Inside a drone's atomiser housing a small diaphragm pump hangs from the roof. This part goes between them, to seal the inlet and soften the pump's vibration. Datum: the inlet's axis, x across, y along. The pump's flat flange is 38 x 65 mm, centred there, with a 10 mm inlet stub that rises through a 10.5 hole in the roof. Four M3 screws pass at (±14, ±29), with their heads on top of the roof, out in the wet. Once they are tight, the flange is meant to sit 1.3 mm below the roof. The flat part of the roof is 47 x 65.2. Pump and fittings weigh about 125 g. Above is the tank, with up to 230 mm of crop chemical standing on the joint, between 0 and 45 °C. 400 a year.

FKM is the choice because the joint stands under crop chemicals all day. The sheet is 1.5 mm thick, and the screws must press it to 1.3, by 13%. With a pad as broad as the flange they can't. Solid rubber held over so broad a face (shape factor 6.4) is about 200 MPa stiff, so 13% on 2330 mm² takes some 60 kN, and four stainless M3 screws yield at 9 kN together. Round the inlet, 32 mm from the nearest screw, such a pad is hardly pressed at all, and can leak crop chemical into the housing.

So the pad is only a narrow ring round the inlet, 14 mm across. The roof presses it from the edge of the 10.5 hole outward, on 67 mm². So narrow a ring has room to bulge (shape factor 0.6) and is about 5.6 MPa stiff, which makes a spring of 250 N/mm. To press it by 0.2 mm takes 50 N, or 13 N a screw. It then bears on the roof with 0.75 MPa, and 230 mm of liquid push with 0.0023. The middle hole is 9.6 mm, so it grips the 10 mm inlet stub and the ring stays in place.

The ring doesn't reach the screws, and rain and wash water would creep under their heads and down through the roof into the housing. So each screw gets an FKM washer, 3 x 7 x 1.5 mm, straight under its head, with no steel between. It grips the screw and seals both head and roof. Once ring and washers touch all round, each screw gets one more turn, which is 0.5 mm: the ring gives 0.2 and the washers 0.3, and the flange sits 1.3 mm below the roof. Screws 8 mm long then reach 3 mm into the flange. Rubber alone won't keep them from turning, so they need thread lock.

Ring and washers also soften the pump's vibration, which a broad pad doesn't. At 200 MPa, 2330 mm² of sheet 1.5 mm thick make a spring of 310 kN/mm. With 125 g on it, that passes on all that shakes below some 8 kHz, and screws with their heads hard on the roof carry it there in any case. Here the pump hangs between the ring below the roof and the four washers above it. The washers add about 50 N/mm each, which makes 450 N/mm in all and brings the 8 kHz down to some 300 Hz, or up to 600 where cold and quick shaking stiffen the FKM. That takes off the pump's buzz from some 850 Hz upward at worst. The screws have only 0.2 mm of play all round in the roof's holes, and the stub 0.25, so the pump must be centred as it is screwed up: whatever touches the roof passes the buzz on. So does the suction filter, if it is pushed down the stub until it rests on the roof. The stub rises 10.2 mm above the roof and the filter grips 9 mm of it, so it must be left 1 mm clear.

The pump's slow beat of 50 turns a second still gets through. To soften it, all the rubber together may have no more than 6 N/mm, and the pressed ring alone has 250. No pressed seal on the inlet can do that, so the lead engineer must decide whether the housing can live with the beat.

The ring is 2.2 mm wide and lies well inside the roof's flat. It is cut in one stroke with two round punches, one inside the other, which are cheap enough for a few hundred a year. The washers are cut from the same sheet in the same way. They aren't in the model yet: it has only the ring.

CAD program (FreeCAD, mm):

```python
"""Pump pad."""

import FreeCAD as App
import Part
from FreeCAD import Vector

INLET_D = 10
PUMP_PAD_D = 14  # narrow, so that the screws can press it and the pump hangs softly
PUMP_PAD_T = 1.5  # pressed to 1.3

pad = Part.makeCylinder(PUMP_PAD_D / 2, PUMP_PAD_T)
pad = pad.cut(Part.makeCylinder(INLET_D / 2 - 0.2, PUMP_PAD_T))  # grips the inlet stub

result = pad
Part.show(result)
```
